A sprocket is pushed onto its tapered shaft by a nut, and a loose plate has to carry the nut's force to the hub. Sizes start at the hub's outer face.

The hub is 86 across, with a bore of 48.8 at that face and a 14 mm keyway that reaches 29.4 from the axis. The shaft's taper stops 2 short of the face; an M30 thread goes on outward. The castle nut is 46 across flats, and its slots begin 24 above its seat. The hole for its 6.3 mm split pin is centred 39.5 from the face.

Tightened to 700 N m, the nut pulls with about 117 kN. Mud and water reach it. 600 a year.

Thickness comes from the split pin. With 12 mm the nut's slots begin 36 from the hub, and the pin's hole starts just above that, so the pin lies near the bottom of the slot.

The nut's flats reach a radius of 23 and the hub's metal begins at 24.4. The force therefore crosses a narrow gap, mostly in shear: 117 kN over 2π x 24 x 12 is about 65 MPa. At 72 across, the plate presses on the hub with about 60 MPa and bridges the keyway, while staying inside the hub's edge.

C45 is strong enough as bought. The plate is turned and drilled from bar, with a 31 hole that clears the thread, then parted off and faced. All edges are chamfered, so no burr holds it off its seat. Zinc flake coats it all over.

CAD program (build123d, mm):

```python
"""End plate. Spans the taper's end and bears on the sprocket's hub; its nut is tightened to 700 N m, and on to the next slot."""

from build123d import *

LEAD_IN = 1
END_PLATE = (31, 72, 12)
UP = (Align.CENTER, Align.CENTER, Align.MIN)

with BuildPart() as plate:
    Cylinder(END_PLATE[1] / 2, END_PLATE[2], align=UP)
    chamfer(plate.edges().filter_by(GeomType.CIRCLE), LEAD_IN)
    Hole(END_PLATE[0] / 2)
    chamfer(plate.edges().filter_by(GeomType.CIRCLE).group_by(SortBy.RADIUS)[0], LEAD_IN / 2)

result = plate.part
```
